A mini bike pump needs a piston that compresses air to 8.3 bar on the push, and on the pull lets fresh air past from behind, using one O-ring of 14 x 2.5 mm in an 18.2 mm bore. From its rear face, where a 13.6 mm rubber buffer sits, an 8 mm rod enters 12 mm deep and is held by a spring pin, 2.5 x 12 mm, crossing at 5.5 mm; at the end of the stroke a valve's flange stands 14.3 mm from that same face, and any space left there is wasted air. It sees up to 250 N of push and 150 N of pull, runs in grease, and 200,000 a year are wanted.

The O-ring can do both jobs if it floats. It is 19 mm across when free, so the bore drags on it, and a 12.6 mm groove floor leaves it 0.3 mm clear underneath. The groove is 3.5 mm wide, 1 mm more than the ring.

On the pull the ring lags against the front flange, where two notches let air through from under it. On the push it closes on the plain rear flange. Both flanges are 17.9 mm across.

The length is 13.8 mm, 0.5 mm short of the valve. That leaves a 1.8 mm crown over the rod's end, which takes the push. The pin takes only the pull, about 150 / (2 × 1.85 × 2.5) = 16 MPa on its hole, and it crosses behind the ring, where it can't leak.

Acetal slides well in grease. It is moulded on a core between two slides, and their seam on the rear flange must be free of flash.

The part in FreeCAD (millimetres):

```python
"""Piston."""

import FreeCAD as App
import Part
from FreeCAD import Vector

BORE = 18.2
ROD_D = 8
SOCKET_D, SOCKET_MOUTH, SOCKET_L = ROD_D + 0.05, ROD_D + 0.3, 12  # drafted
CROSS_D = 2.5
CROSS_Z = 5.5
PISTON_L, PISTON_D, HUB_D = 13.8, BORE - 0.3, 13.6
RING_CORD = 2.5
RING_FLOOR = 12.6
RING_Z = 9
RING_FLOAT = 1


def turned(*points):
    """A profile of (radius, z), revolved about Z."""
    profile = Part.makePolygon([Vector(x, 0, z) for x, z in points + points[:1]])
    return Part.Face(profile).revolve(Vector(0, 0, 0), Vector(0, 0, 1), 360)


r, floor, ring_top = PISTON_D / 2, RING_FLOOR / 2, RING_Z + RING_CORD + RING_FLOAT
piston = turned((SOCKET_MOUTH / 2, 0), (HUB_D / 2, 0), (HUB_D / 2, RING_Z - 1.8), (r, RING_Z - 1.7), (r, RING_Z), (floor, RING_Z),
                (floor, ring_top), (r, ring_top), (r, PISTON_L - 0.3), (r - 0.3, PISTON_L), (0, PISTON_L), (0, SOCKET_L),
                (SOCKET_D / 2, SOCKET_L))

# behind the ring, so that no air passes the pin
cross_hole = Part.makeCylinder(CROSS_D / 2 + 0.05, 2 * HUB_D, Vector(0, -HUB_D, CROSS_Z), Vector(0, 1, 0))
piston = piston.cut(cross_hole)

# The ring seals on the plain rear flange; when it lies forward, air goes under it and through two notches
notches = [Part.makeBox(4, 4.8, 2, Vector(-2, y - 2.4, ring_top)) for y in (floor + 2, -floor - 2)]
piston = piston.cut(notches)

result = piston.removeSplitter()
Part.show(result)
```
